Design the middle layer of a hobby servo's case: gears above, motor and sensor below. Heights are from the servo's bottom face; x runs from its middle, away from the lead.

- Covers, 23 x 12 mm, meet it at 6.3 and 16.5. The top one has a 21.2 x 10.2 opening; the bottom one has lips 0.7 high in the wall's inner half.
- Sensor: x -5.5, 9 mm square, top at 14.1, bush 3.2, hooks for a 0.8 panel.
- Pin: x 0.7, 1.2 across, foot at 12.45.
- Motor: x 6.4, 10 x 8 with flats facing x, front at 14.1, boss 4.0.
- Gears A and B, 10 across, sit at 15.05 round the pin and at 16.1 round the sensor shaft.
- Four 1 mm screws pass on 21 x 10, into 2.6 posts inside the top cover.
- The 1.1 mm thick lead crosses a 3.8 wide slot at x -11.5, floor at 4.15, and needs clamping.

Motor reaction is 1.8 N mm. Seats: 0.03 mm zone, gauged after conditioning in room air. No mould slides. 300,000 a year.

A deck 0.8 mm thick carries everything, so all three shaft seats can come from one mould half. I use injection-moulded nylon because the wall beside each screw is only 0.35 mm. Nylon swells about 0.6% in room air, so the mould sets the seats that much closer.

The pin presses into a 1.17 mm bore in a blind boss. A partition and two ribs, 5 mm deep, stand 0.05 mm off the motor's flats and take its torque. Four round ribs squeeze the sensor by 0.04 mm a side, and windows in the deck let its hooks through.

Gear B runs on a raised boss round the sensor's shaft. The boss covers only 230 degrees, because gear A's wheel sweeps through the rest.

Lips 0.7 mm high locate the top cover and are cut away where the wheels pass. At the lead's end a tongue reaches down to 5.05 mm, leaving 0.9 mm for the 1.1 mm lead.

CAD program (CadQuery, mm):

```python
"""Middle case."""

import math
import cadquery as cq

LENGTH = 23
WIDTH = 12
CORNER_R = 0.5
LOWER_SEAM = 6.3
UPPER_SEAM = 16.5
WALL = 0.9
DRAFT, LIP_DRAFT = 0.5, 3  # degrees
FIT = 0.05  # a side, between the case parts
SEAT_FIT = 0.02  # on the diameter of a push fit
LEAD_IN, MOUTH = 0.2, 0.3  # chamfers, and the depth of a bore's lead-in
POST_D = 2.6  # round each case screw
ROOM_R, FLOOR_R = 0.45, 0.3  # inside corners
OUTPUT_X = -5.5
CENTRES = 6.2
MOTOR_CENTRES = 5.7
PIN_X = OUTPUT_X + CENTRES
MOTOR_X = PIN_X + MOTOR_CENTRES
TOWER_TOP = 25.6
GEAR_WALL = 0.7  # where the wheels pass
SOCKET_D = 2.4  # raised ring round the gear pin, under gear A
DECK, DECK_T = 14.9, 0.8
DECK_UNDER = DECK - DECK_T
LIP_T, LIP_H, LIP_GAP = 0.7, 0.7, 6.4  # locate the top cover, open beside each wheel
PIN_BOSS_D = 2.6
POCKET_DEPTH = 5  # partition and ribs on the motor's flats
RIB_W, RIB_PITCH = 0.8, 3.6
POT_RIB_R, POT_RIB_PITCH, POT_RIB_L, POT_RIB_GRIP = 0.6, 4.4, 3, 0.04  # four ribs that squeeze the potentiometer
THRUST_R, THRUST_ARC = 2.45, 230  # outer radius and degrees of the boss under gear B
TONGUE_T, LEAD_GAP = 1.35, 0.9  # the tongue squeezes the lead by a fifth
SLOT_W = 3.8
SPIGOT_H, SPIGOT_LONG, SPIGOT_SHORT = 0.7, 17, 6  # half-wall lips in the lower seam
SCREW_PITCH_X, SCREW_PITCH_Y = 21, 10
SCREW_HOLE_D = 1.3  # at the lower seam
STAGE_1_FACE = 0.8
END_PLAY = 0.15  # of each stack
WHEEL_GAP = 0.25
GRIP = 0.03
GEAR_A_Z = DECK + END_PLAY
GEAR_B_Z = GEAR_A_Z + STAGE_1_FACE + WHEEL_GAP
PIN_D, PIN_L = 1.2, 13
PIN_Z = TOWER_TOP - END_PLAY - PIN_L
MOTOR_FLATS = 8
MOTOR_BOSS_D = 4
POT_SIZE = 9
POT_BUSH_D = 3.2
HOOK_Y = 3.9
HOOK_T = 0.5
HOOK_W = 1.6
BARB = 0.3
LEAD_Z = 4.6


def level(z, x=0):
    return cq.Workplane("XY", origin=(x, 0, z))


def drafted(outline, start, end, angle=DRAFT):
    """An outline drawn from one height to another, narrowing on its way by the mould's draft."""
    pull = cq.Plane((0, 0, start), (1, 0, 0), (0, 0, end - start))
    return cq.Workplane(pull).placeSketch(outline).extrude(abs(end - start), taper=angle)


def hollow(outline, start, floor):
    """A drafted room with rounded corners at its floor."""
    return drafted(outline, start, floor).faces(">Z").edges().fillet(FLOOR_R)


def screw_holes(end):
    """The ways of the case screws, from the lower seam up or down."""
    holes = cq.Sketch().rarray(SCREW_PITCH_X, SCREW_PITCH_Y, 2, 2).circle(SCREW_HOLE_D / 2)
    return drafted(holes, LOWER_SEAM, end)


def rounded(length, width, radius):
    return cq.Sketch().rect(length, width).vertices().fillet(radius).reset()


def room_outline(inset=0):
    """The inside of the case, with a screw post in each corner."""
    return (
        cq.Sketch()
        .rect(LENGTH - 2 * WALL - 2 * inset, WIDTH - 2 * WALL - 2 * inset)
        .rarray(SCREW_PITCH_X, SCREW_PITCH_Y, 2, 2)
        .circle(POST_D / 2 + inset, mode="s")
        .reset()
        .clean()
        .vertices()
        .fillet(ROOM_R)
        .reset()
    )


def sector(plane, inner, outer, half_arc):
    """Part of a ring, open toward +x."""
    c, s = math.cos(math.pi - half_arc), math.sin(math.pi - half_arc)
    return (
        plane.moveTo(outer * c, outer * s)
        .threePointArc((-outer, 0), (outer * c, -outer * s))
        .lineTo(inner * c, -inner * s)
        .threePointArc((-inner, 0), (inner * c, inner * s))
        .close()
    )


def spigot_outline():
    """The inner half of the wall, along both sides and the motor's end."""
    return (
        cq.Sketch()
        .rect(SPIGOT_LONG, WIDTH - WALL)
        .push([((LENGTH - WALL) / 4, 0)])
        .rect((LENGTH - WALL) / 2, SPIGOT_SHORT)
        .reset()
        .clean()
    )


def seats(swell):
    """The places of output, gear pin and motor in a case part that has yet to swell by so much."""
    return [x / (1 + swell) for x in (OUTPUT_X, PIN_X, MOTOR_X)]


swell = 0  # the part as it is in room air; for the mould, 0.006

output_x, pin_x, motor_x = seats(swell)
case = drafted(rounded(LENGTH, WIDTH, CORNER_R), LOWER_SEAM, UPPER_SEAM)

# Room for motor and potentiometer, with the tongue's rib up its end wall
case = case.cut(hollow(room_outline(), LOWER_SEAM, DECK_UNDER))
rib_t = TONGUE_T - WALL / 2
rib_grow = (DECK_UNDER - LOWER_SEAM) * math.tan(math.radians(DRAFT))  # the rib is widest at the deck
rib = (
    cq.Sketch()
    .push([((WALL - LENGTH + rib_t) / 2, 0)])
    .rect(rib_t + 2 * rib_grow, SLOT_W - 2 * FIT + 2 * rib_grow)
)
case = case.union(drafted(rib, DECK_UNDER, LOWER_SEAM))
case = case.cut(level(LOWER_SEAM).placeSketch(spigot_outline()).extrude(SPIGOT_H + END_PLAY))

# Tongue that closes the lead's slot and grips the lead
tongue = cq.Sketch().push([((TONGUE_T - LENGTH) / 2, 0)]).rect(TONGUE_T, SLOT_W - 2 * FIT)
case = case.union(drafted(tongue, LOWER_SEAM, LEAD_Z + LEAD_GAP / 2, LIP_DRAFT))

# Partition and ribs on the motor's flats, and the gear pin's boss
flat = MOTOR_FLATS / 2 + FIT
rib_x = motor_x + flat + WALL / 2
ribs = (
    cq.Sketch()
    .push([(motor_x - flat - WALL / 2, 0)])
    .rect(WALL, WIDTH - WALL)
    .reset()
    .push([(rib_x, -RIB_PITCH / 2), (rib_x, RIB_PITCH / 2)])
    .rect(WALL, RIB_W)
)
case = case.union(drafted(ribs, DECK_UNDER, DECK_UNDER - POCKET_DEPTH))
case = case.union(level(PIN_Z - WALL, pin_x).circle(PIN_BOSS_D / 2).extrude(DECK_UNDER - PIN_Z + WALL))

# Ribs that squeeze the potentiometer's square body, so that it can't turn
rib_y = POT_SIZE / 2 - POT_RIB_GRIP + POT_RIB_R
pot_rib = (
    cq.Workplane("XZ")
    .polyline(
        [
            (0, -3 * MOUTH),
            (POT_RIB_R - MOUTH, -3 * MOUTH),
            (POT_RIB_R, 0),
            (POT_RIB_R, POT_RIB_L),
            (0, POT_RIB_L),
        ]
    )
    .close()
    .revolve()
    .val()
)
case = case.union(
    level(DECK_UNDER - POT_RIB_L, output_x)
    .rarray(POT_RIB_PITCH, 2 * rib_y, 2, 2)
    .eachpoint(lambda loc: pot_rib.moved(loc), True)
)

# Lips for the top cover round a sunken deck, open where gears A and B pass
case = case.union(drafted(room_outline(FIT), UPPER_SEAM, UPPER_SEAM + LIP_H, LIP_DRAFT))
sweep = WIDTH / 2 - GEAR_WALL
both_wheels = rounded(CENTRES + LIP_GAP, 2 * sweep, ROOM_R)
end_gap = rounded(2 * sweep, LIP_GAP, ROOM_R)
sunken = (
    room_outline(LIP_T)
    .push([(OUTPUT_X + CENTRES / 2, 0)])
    .each(lambda loc: both_wheels.moved(loc))
    .reset()
    .push([(OUTPUT_X, 0)])
    .circle(sweep)
    .reset()
    .push([(OUTPUT_X, 0)])
    .each(lambda loc: end_gap.moved(loc))
    .reset()
    .clean()
)
case = case.cut(level(DECK).placeSketch(sunken).extrude(UPPER_SEAM + LIP_H - DECK))

# Seats of the gear pin, the motor and the potentiometer, each led in
pin_r = (PIN_D - GRIP) / 2
case = case.union(level(DECK, pin_x).circle(SOCKET_D / 2).extrude(GEAR_A_Z - DECK))
case = case.cut(level(PIN_Z, pin_x).circle(pin_r).extrude(GEAR_A_Z - PIN_Z))
case = case.cut(
    cq.Workplane(
        obj=cq.Solid.makeCone(pin_r, (PIN_D + LEAD_IN) / 2, MOUTH, cq.Vector(pin_x, 0, GEAR_A_Z - MOUTH))
    )
)
for x, seat in ((motor_x, (MOTOR_BOSS_D + SEAT_FIT) / 2), (output_x, (POT_BUSH_D + SEAT_FIT) / 2)):
    case = case.cut(level(DECK_UNDER, x).circle(seat).extrude(DECK_T))
    case = case.cut(
        cq.Workplane(obj=cq.Solid.makeCone(seat + LEAD_IN, seat, LEAD_IN, cq.Vector(x, 0, DECK_UNDER)))
    )

# Boss that gear B runs on, open toward gear A
thrust = sector(level(DECK, output_x), (POT_BUSH_D + SEAT_FIT) / 2, THRUST_R, math.radians(THRUST_ARC / 2))
case = case.union(thrust.extrude(GEAR_B_Z - DECK))

# Windows for the potentiometer's hooks
window = HOOK_T + BARB + LEAD_IN
window_y = HOOK_Y - window / 2
case = case.cut(
    level(DECK_UNDER, output_x)
    .pushPoints([(0, -window_y), (0, window_y)])
    .rect(HOOK_W + 2 * FIT, window)
    .extrude(DECK_T)
)
case = case.cut(screw_holes(UPPER_SEAM))

result = case
```
